In each link of a robot arm a small motor turns a lead screw, and this part ties the two together and takes the screw's push and pull: 508 N in use, 726 N at peak. Datum: the motor's front face, z along the screw.

The motor is 28 mm across, with a 16 mm pilot 2 mm high and four M3 threads on a 22 mm circle. A clamp coupling, 14 mm across, sits from z 3 to 17, and its two screws must be reached from the side. Two thrust bearings, 6 × 14 × 5, run on the screw's 6 mm journal, one for each direction: z 17 to 22 and z 25 to 30. The screw's shoulder is at z 30.

All this hangs in a channel 70 mm wide inside, by a 5.5 mm hole in each side at z 24. On one side a rail passes 17 mm from the screw's axis. At the end of its travel the rail's carriage comes back to about z 24, and its face is only 12 mm from the axis. Four a year.

The bearings need a wall between them to push against, in line with the motor. I mill one block of 6061, 70 × 23 × 30 mm, and bore the seats in it. It fills the channel's width and stays 5.5 mm from the rail and 0.5 mm from the rail's carriage, so it can't be any higher on that side.

A 3 mm web is left from z 22 to 25, with a 14.1 mm seat on each side and a 10 mm hole for the journal. At 726 N the washer presses on it with 726 / 75 = 10 MPa. The motor's end is bored 16 mm, 18 deep, which centres the pilot and clears the coupling by 1 mm.

Four 3.4 mm holes let long M3 screws reach the motor. A 10 mm side window opens on the coupling's screws and fits between those holes. One M5 thread in each side, at the web's level, lets the block tilt until the screw lines up.

The part in build123d (millimetres):

```python
"""Thrust block. z runs along the lead screw, from the motor's face."""

import math
from build123d import *

PITCH = {2: 0.4, 2.5: 0.45, 3: 0.5, 4: 0.7, 5: 0.8, 6: 1, 12: 1.25, 14: 1}  # ISO 261: coarse threads, but fine ones for 12 and 14
CLEAR = {2: 2.4, 2.5: 2.9, 3: 3.4, 4: 4.5, 5: 5.5, 6: 6.6}  # ISO 273 clearance holes
THRUST_BEARING = (6, 14, 5)  # F6-14M
CHANNEL_W = 76
CHANNEL_T = 3
ARM_MOTOR_BOLTS = 22
THRUST_X, THRUST_L, THRUST_H, TRUNNION_X, THRUST_BORE, THRUST_WEB, COUPLING_L = 76, 30, 23, 100, 10, 3, 14  # bearing block of the lead screw
THRUST_SEAT, ARM_MOTOR_PILOT, COUPLING_ROOM = THRUST_BEARING[1] + 0.1, 16, 18
SUB = Mode.SUBTRACT
UP, DOWN = (Align.CENTER, Align.CENTER, Align.MIN), (Align.CENTER, Align.CENTER, Align.MAX)


def polar(r, angle):
    return r * math.cos(math.radians(angle)), r * math.sin(math.radians(angle))


def circle_of(diameter, count=4, start=45):
    return [polar(diameter / 2, start + 360 * k / count) for k in range(count)]


def facing(point, way):
    """A place whose z axis points along way."""
    return Plane(point, z_dir=way).location


def holes(d, points):
    """Round holes in the open sketch."""
    with Locations(*points):
        Circle(d / 2, mode=SUB)


def drill(d, places, depth=None):
    """Holes in the open part, down the z axis of each place."""
    with Locations(*places):
        Cylinder(d / 2, depth or 1000, align=DOWN if depth else Align.CENTER, mode=SUB)


def revolved(points):
    """A solid of revolution about z from (radius, z) points."""
    with BuildPart() as solid:
        with BuildSketch(Plane.XZ):
            Polygon(*points, align=None)
        revolve(axis=Axis.Z)
    return solid.part


def tap_drill_depth(d, depth):
    return depth + 3 * PITCH[d]


def tap(d, depth, places):
    """Blind tapped holes: the thread, the tap drill beyond it and the drill's point."""
    core, deep = (d - PITCH[d]) / 2, tap_drill_depth(d, depth)
    tool = revolved([(0, 0), (d / 2, 0), (d / 2, -depth), (core, -depth), (core, -deep), (0, -deep - 0.6 * core)])
    with Locations(*places):
        add(tool, mode=SUB)


width = THRUST_BEARING[2]
half = CHANNEL_W / 2 - CHANNEL_T
with BuildPart() as block:
    with BuildSketch():
        RectangleRounded(2 * half, THRUST_H, 1)
        holes(THRUST_BORE, [(0, 0)])
        holes(CLEAR[3], circle_of(ARM_MOTOR_BOLTS))
    extrude(amount=THRUST_L)
    Cylinder(ARM_MOTOR_PILOT / 2, COUPLING_ROOM, align=UP, mode=SUB)
    Cylinder(THRUST_SEAT / 2, THRUST_L - width - THRUST_WEB, align=UP, mode=SUB)
    drill(THRUST_SEAT, [(0, 0, THRUST_L)], width)
    drill(10, [facing((0, -THRUST_H / 2, 3 + COUPLING_L / 2), (0, -1, 0))], THRUST_H / 2)  # way to both of the coupling's screws
    tap(5, 10, [facing((s * half, 0, TRUNNION_X - THRUST_X), (s, 0, 0)) for s in (-1, 1)])

result = block.part
```
